One wheel turns a robot arm's elbow and a second stands fixed on the post of its base, so 200 a year are needed, each for up to 9.3 N m in a chamber 69 mm across. Measured from the wheel's axis and middle plane, a greased single-start right-hand worm of hard-anodised aluminium lies 40 mm away (pitch diameter 17.34 mm, tip 19.84, lead 3.937), and the carrier's face is 17.95 mm to one side, with four M4 threads 90° apart and, midway between threads, two opposite 4 mm dowels, all on a 44 mm circle; the elbow's hub centres on a 54 mm recess 1 mm deep, the post on a 32.96 mm spigot, and the dowels stand at least 7.9 mm out of the face. On the other side a ring magnet, 62 × 54 × 2 mm, must end 7 mm from the middle plane, with a 3 × 3 mm index magnet at radius 22.5 mm, 67.5° clockwise from one dowel as seen from the carrier.

Acetal runs well on a greased, hard-anodised worm, and turning plus hobbing needs no mould.

Fifty teeth of module 1.25 give a pitch diameter of 62.66 mm, which with the worm's 17.34 makes the 40 mm centres. The teeth are 10 mm wide and throated to the worm's tip circle, so they bear along the face and not at a point. The outside is cut to 67 mm, 1 mm clear of the chamber.

Two locating diameters let one piece serve both carriers: a 53.96 mm boss for the hub's recess and a 33 mm bore for the post. The dowels take the torque: 9.3 / 0.044 = 211 N each, or 211 / (4 × 7.5) = 7 MPa in the acetal. The screw heads are sunk into the wheel from the magnet's side, and seat 12.5 mm from the carrier's face.

The magnet's seat is 54.1 mm, a press fit. Its rim passes the worm's tips with 0.38 mm to spare.

The model, in CadQuery:

```python
"""Worm wheel 30."""

import math
import cadquery as cq

LEAD_IN = 0.5
PILOT_PLAY = 0.04  # off a spigot's diameter
END_PLAY = 0.05  # on each face of a slide ring that locates its hub
INDEX_PRESS = 0.05
MAGNET_PRESS = 0.1  # the ring magnet's seat is knurled to this size; the knurl isn't drawn
CLEAR = {2: 2.2, 3: 3.4, 4: 4.5, 5: 5.5, 6: 6.6}
COUNTERBORE = {3: 6, 4: 7.5, 5: 9, 6: 11}
RING_THICK, RING_PROUD = 6, 1  # slide ring; only its inner land stands proud and runs
HUB_RECESS = 1
WHEEL_SCREW_ANGLES, DOWEL_ANGLES = (22.5, 112.5, 202.5, 292.5), (67.5, 247.5)
PRESSURE_ANGLE, WHEEL_BACKLASH = 20, 0.05
THROAT_SECTIONS = 7
MAGNET_THICK = 2
INDEX_MAGNET, INDEX_INSIDE = 3, 6.5  # the reference mark: its diameter and height, and how far inside the ring magnet's track it lies

housing_half = 27  # half the housing's thickness
module, teeth, centres = 1.25, 50, 40
face = 10
wheel_outside = 67
hub_thick = 5
wheel_boss = 54
wheel_bore = 33
wheel_circle = 44
screw = 4  # wheel screws and keepers
wheel_screw_grip = 7.5  # thread in the hub
dowel = (4, 16)  # diameter, length
dowel_circle = 44
magnet = 62  # outside of the ring magnet, which passes the worm's tips like the roots of the teeth
WHEEL_SCREW_LENGTH = 20

helix = round(math.degrees(math.atan(module / (2 * centres - module * teeth))), 1)
wheel_d = module * teeth / math.cos(math.radians(helix))
wheel_tip = wheel_d + 2 * module  # in the throat
worm_d = 2 * centres - wheel_d
worm_tip = worm_d + 2 * module
sensor = (magnet + wheel_boss) / 4  # radius at which the encoder chip sits
ring_at = housing_half + RING_PROUD - RING_THICK  # distances from the middle plane
hub_at = ring_at - END_PLAY - hub_thick
wheel_end = hub_at + HUB_RECESS
magnet_at = face / 2 + MAGNET_THICK
wheel_seat = wheel_end + wheel_screw_grip - WHEEL_SCREW_LENGTH


def throat(z):
    """How far the wheel's teeth stand out at z from its middle plane: the arc of a hob as large as the worm's tips."""
    return worm_tip / 2 - math.sqrt(worm_tip**2 / 4 - z * z)


def circle(d, angles):
    return [(d / 2 * math.cos(math.radians(a)), d / 2 * math.sin(math.radians(a))) for a in angles]


def wheel_teeth(z):
    """Involute teeth in the section at z, shifted out by the throat; in the middle plane a gap lies on +X."""
    pressure = math.atan(math.tan(math.radians(PRESSURE_ANGLE)) / math.cos(math.radians(helix)))
    pitch, step, shift = wheel_d / 2, 2 * math.pi / teeth, throat(z)
    base, tip, root = pitch * math.cos(pressure), wheel_tip / 2 + shift, pitch - 1.25 * module + shift

    def involute(r):
        a = math.acos(min(base / r, 1))
        return math.tan(a) - a

    def half(r):
        return step / 4 + (2 * shift * math.tan(pressure) - WHEEL_BACKLASH) / wheel_d + involute(pitch) - involute(r)

    def at(r, a):
        return cq.Vector(r * math.cos(a), r * math.sin(a), z)

    radii, edges = [root + (tip - root) * k / 4 for k in range(5)], []
    for k in range(teeth):
        mid = (k + 0.5) * step + z * math.tan(math.radians(helix)) / pitch
        edges += [
            cq.Edge.makeSpline([at(r, mid - half(r)) for r in radii]),
            cq.Edge.makeThreePointArc(at(tip, mid - half(tip)), at(tip, mid), at(tip, mid + half(tip))),
            cq.Edge.makeSpline([at(r, mid + half(r)) for r in radii[::-1]]),
            cq.Edge.makeThreePointArc(at(root, mid + half(root)), at(root, mid + step / 2), at(root, mid + step - half(root))),
        ]
    return cq.Wire.assembleEdges(edges)


# toothed rim
sections = [wheel_teeth(face * (k / (THROAT_SECTIONS - 1) - 0.5)) for k in range(THROAT_SECTIONS)]
rim = cq.Workplane(obj=cq.Solid.makeLoft(sections)).intersect(
    cq.Workplane("XY").circle(wheel_outside / 2).circle(wheel_boss / 2).extrude(face, both=True)
)

# turned body, with the magnet's seat below and the boss above
bore, boss, seat = wheel_bore / 2, (wheel_boss - PILOT_PLAY) / 2, (wheel_boss + MAGNET_PRESS) / 2
inside_rim = wheel_boss / 2 + 1
body = (
    cq.Workplane("XZ")
    .polyline([
        (bore, -magnet_at + LEAD_IN), (bore + LEAD_IN, -magnet_at),
        (seat - 0.3, -magnet_at), (seat, -magnet_at + 0.3),
        (seat, -face / 2), (inside_rim, -face / 2),
        (inside_rim, face / 2), (boss, face / 2),
        (boss, wheel_end - 0.4), (boss - 0.4, wheel_end),
        (bore + LEAD_IN, wheel_end), (bore, wheel_end - LEAD_IN),
    ])
    .close()
    .revolve(360, (0, 0), (0, 1))
)

# holes for the wheel screws, the dowels and the index magnet
screws = cq.Workplane("XY", origin=(0, 0, wheel_seat)).pushPoints(circle(wheel_circle, WHEEL_SCREW_ANGLES))
dowels = cq.Workplane("XY").pushPoints(circle(dowel_circle, DOWEL_ANGLES))
index = cq.Workplane("XY", origin=(INDEX_INSIDE - sensor, 0, -magnet_at))

result = (
    rim.union(body)
    .cut(screws.circle(CLEAR[screw] / 2).extrude(WHEEL_SCREW_LENGTH))
    .cut(screws.circle(COUNTERBORE[screw] / 2).extrude(-(face + magnet_at)))
    .cut(dowels.circle(dowel[0] / 2).extrude(2 * wheel_end, both=True))
    .cut(index.circle((INDEX_MAGNET - INDEX_PRESS) / 2).extrude(INDEX_MAGNET))
)
```
